A toothed rubber-like track ties the two rollers of a pool robot together at each side. Design the wheel it runs on, at a roller's end. Distances are outward from the roller's end face, in mm.
- Track: lies from 1.5 to 21.5, inner face at radius 30. Its teeth, at 6.5 to 16.5, are 3 high, 4.5 wide at the root and 3 at the tip, with a pitch of 12.35 in the middle of the 3 mm band.
- Tension 30 N in each run; torque up to 2.1 N m.
- Roller end: a socket 18.45 across and 6.2 deep with a 3.1 keyway, and three bosses for 3.5 x 13 screws on radius 16.5, one of them opposite the keyway.
- Bush on a 10 mm axle: body 14 across and 8 long, flange 17.8 across and 2 thick, two 3 mm keys. The axle's fixed socket starts at 28.4.
- The track must not run off outward.
- Runs wet, with grit; 80,000 a year.

A torque of 2.1 N m at 31.5 mm means 67 N between the two runs, more than their 60 N of tension together. A plain rim would slip, so the wheel has grooves for the track's teeth. Sixteen of them match the pitch: 2π x 31.5 / 16 = 12.37 mm. With the draft of their floor and of the rim they are 3.1 mm deep, which leaves 0.1 mm under the tooth tips.

The grooves are open toward the roller and 17 mm long, so they draw straight out of the mould. Round flutes between them keep the rim's wall at 1.6 to 3.1 mm along the grooves. Beyond the grooves' ends it is 5.1 mm thick, and can sink or hold voids there: before the mould is made, the grooves should be run on to the flange, 22 mm long. A flange of 33 mm radius stands 0.5 mm outside the track and holds it in.

An 18 mm hub with a key centres and clocks the wheel, and three sunk screws clamp it. The bush sits at the outer end, with its flange outside, 0.4 mm from the axle's socket.

Acetal is moulded to size here and wears slowly in water.

CAD program (CadQuery, mm):

```python
"""Track wheel."""

import math
import cadquery as cq

WALL = 3
GAP = 0.3
PIN_DRAFT = 0.55
LEAD = 0.5  # lead-in chamfers
CLEAR = {2.9: 3.2, 3.5: 3.9, 4.2: 4.6}
HEAD_ROOM = {2.9: 7.5, 3.5: 8.2, 4.2: 9.4}
WHEEL_Y, WHEEL_FLANGE_Y, WHEEL_END_Y, WHEEL_FLANGE_R = 163.5, 185.5, 189.5, 33
WHEEL_SCREW_R, WHEEL_SCREWS, HUB_D, HUB_LONG, HUB_KEY = 16.5, 3, 18, 6, 2.8
BUSH_D = 14
BUSH_LONG = 8
BUSH_KEY = (17.4, 3, 1.8)
TRACK_Y = 165
TRACK_WIDE = 20
TRACK_R = 30
WHEEL_TEETH = 16
TOOTH = 3
TOOTH_WIDE = 10


def pin(d, length, draft):
    """A round boss or hole up from the origin; with draft it narrows along its way."""
    return cq.Solid.makeCone(d / 2, d / 2 - length * math.tan(math.radians(draft)), length)


def ring_of(shape, r, count, start=0, z=0):
    """Copies of a solid, evenly spaced and turned about Z."""
    return (
        cq.Workplane("XY", origin=(0, 0, z))
        .polarArray(r, start, 360, count)
        .eachpoint(lambda loc: shape.moved(loc))
    )


def bush_keyway(z):
    return (
        cq.Workplane("XY", origin=(0, 0, z - BUSH_KEY[2] - 0.2))
        .rect(BUSH_KEY[0] + 0.4, BUSH_KEY[1] + GAP)
        .extrude(BUSH_KEY[2] + 0.2)
    )


def make_wheel():
    flange, end = WHEEL_FLANGE_Y - WHEEL_Y, WHEEL_END_Y - WHEEL_Y
    grooves, root = TRACK_Y + (TRACK_WIDE + TOOTH_WIDE) / 2 + 0.5 - WHEEL_Y, TRACK_R - TOOTH - GAP
    profile = [
        (root - 1.6, 0), (TRACK_R - 0.7, 0), (TRACK_R - 0.2, 0.8), (TRACK_R, flange),
        (WHEEL_FLANGE_R, flange), (WHEEL_FLANGE_R, end - 1.2), (WHEEL_FLANGE_R - 1.2, end),
        (BUSH_D / 2 + LEAD, end), (BUSH_D / 2, end - LEAD), (BUSH_D / 2, end - BUSH_LONG),
        (BUSH_D / 2 - 0.3, -HUB_LONG), (HUB_D / 2 - 0.6, -HUB_LONG), (HUB_D / 2, 1 - HUB_LONG),
        (HUB_D / 2 + 0.07, 0), (HUB_D / 2 + 0.4, end - WALL), (root - 1.85, end - WALL),
    ]
    wheel = cq.Workplane("XZ").polyline(profile).close().revolve(360, (0, 0, 0), (0, 1, 0))

    # Grooves for the track's teeth, and flutes between them that keep the rim's wall even along the grooves
    groove = [(root, -1.9), (TRACK_R + 1, -3.3), (TRACK_R + 1, 3.3), (root, 1.9)]
    cutter = (
        cq.Workplane("XY", origin=(0, 0, -0.1))
        .polyline(groove)
        .close()
        .extrude(grooves + 0.1, taper=PIN_DRAFT)
        .val()
    )
    flute = pin(3.6, end - WALL, PIN_DRAFT)
    wheel = wheel.cut(ring_of(cutter, 0, WHEEL_TEETH))
    wheel = wheel.cut(ring_of(flute, root - 1.4, WHEEL_TEETH, 180 / WHEEL_TEETH))

    # The key that clocks it in the roller's end, the bush's keyway and the screw wells
    key_long = end - 1 - (1 - HUB_LONG)
    spread = 2 * 0.009 * key_long
    key = (
        cq.Workplane("XY", origin=(-HUB_D / 2 - 0.5, 0, 1 - HUB_LONG))
        .rect(3, HUB_KEY)
        .workplane(offset=key_long)
        .rect(3 + spread, HUB_KEY + spread)
        .loft(ruled=True)
    )
    wheel = wheel.union(key).cut(bush_keyway(end))

    boss = pin(11.4, end - 1, -PIN_DRAFT)
    well = pin(HEAD_ROOM[3.5] - 0.6, end, -PIN_DRAFT)
    screw_holes = (
        cq.Workplane("XY")
        .polarArray(WHEEL_SCREW_R, 0, 360, WHEEL_SCREWS)
        .circle(CLEAR[3.5] / 2)
        .extrude(5)
    )
    return (
        wheel.union(ring_of(boss, WHEEL_SCREW_R, WHEEL_SCREWS))
        .cut(ring_of(well, WHEEL_SCREW_R, WHEEL_SCREWS, z=WALL))
        .cut(screw_holes)
    )


result = make_wheel()
```
